In a kiosk substation an inner steel door closes off the 6 kV switch. Please design the pane for its window. Staff look through it to see whether the three switch blades stand open.

The window is 480 x 160 mm with 12 mm corner radii, cut in 2 mm sheet, and the pane lies against the inner side of that sheet. Measured across from the window's middle, the blades stand at -200, 0 and +200 mm. Closed, they are about 520 mm behind the door. Open, their tips lean forward but stay more than 150 mm from it.

Nobody may reach through. Somebody may push on the pane with 250 N or knock it with a tool, at any air temperature from -45 to +40 °C. Each station has two such windows, and we build 60 stations a year, so 120 panes.

A clear pane that is knocked at -45 °C must not shatter. Polycarbonate stays tough in such cold, where acrylic would crack more easily. The pane is routed from 3 mm sheet, because a laser chars the edge of polycarbonate.

It measures 496 x 176 mm and so laps the window by 8 mm all round. That band is glued to the inner side of the door and leaves the whole opening clear; the middles of the outer blades lie 40 mm inside the window's ends.

A push from outside pulls on the glue. The band has 496 x 176 - 480 x 160 = 10,500 mm², so 250 N gives an average of 0.02 MPa.

From 20 down to -45 °C the pane shrinks more than the steel, by 53e-6 x 65 x 496 = 1.7 mm, or under 1 mm at each end. The glue must therefore stay elastic in the cold, and lie in a bed 2 mm thick between pane and sheet. So the pane cannot lie against the sheet, as the brief has it, but must be set 2 mm further in; the open blades, more than 150 mm from the door, leave room for that. The 0.85 mm at each end then shears it by 0.85 / 2 = 43% of its thickness; a film of 0.2 mm could tear, and the pane come loose.

CAD program (build123d, mm):

```python
"""Cell pane."""

from build123d import *

PANE_LAP = 8
PANE_T = 3
CELL_DOOR = {"box": (-340, 340, 150, 1650), "hand": 1, "hinges": (350, 1450), "latches": (900,), "windows": [(0, 1400)], "window": (480, 160), "pane": "Cell pane"}
X, Y, Z = Vector(1, 0, 0), Vector(0, 1, 0), Vector(0, 0, 1)


def sweep_straight(sketch, axis, start, end, mode=Mode.ADD):
    plane, way = {"X": (Plane.YZ, X), "Y": (Plane.XZ, Y), "Z": (Plane.XY, Z)}[axis]
    extrude(Pos(way * start) * plane.location * sketch, amount=end - start, dir=way, mode=mode)


def outline(points):
    """A polygon; a third number in a point rounds that corner."""
    with BuildSketch(mode=Mode.PRIVATE) as sketch:
        with BuildLine():
            Polyline([p[:2] for p in points], close=True)
        make_face()
        for u, v, radius in (p for p in points if len(p) == 3):
            fillet(sketch.vertices().sort_by_distance((u, v, 0))[0], radius)
    return sketch.sketch


def prism(axis, points, start, end, mode=Mode.ADD):
    sweep_straight(outline(points), axis, start, end, mode)


def oblong(u0, u1, v0, v1, radius=0):
    return [(u, v, radius) if radius else (u, v) for u, v in ((u0, v0), (u1, v0), (u1, v1), (u0, v1))]


def centred(u, v, w, h, radius=0):
    return oblong(u - w / 2, u + w / 2, v - h / 2, v + h / 2, radius)


def pane(width, height):
    with BuildPart() as part:
        prism("Y", centred(0, 0, width + 2 * PANE_LAP, height + 2 * PANE_LAP, 5), 0, PANE_T)
    return part.part


result = pane(*CELL_DOOR['window'])
```
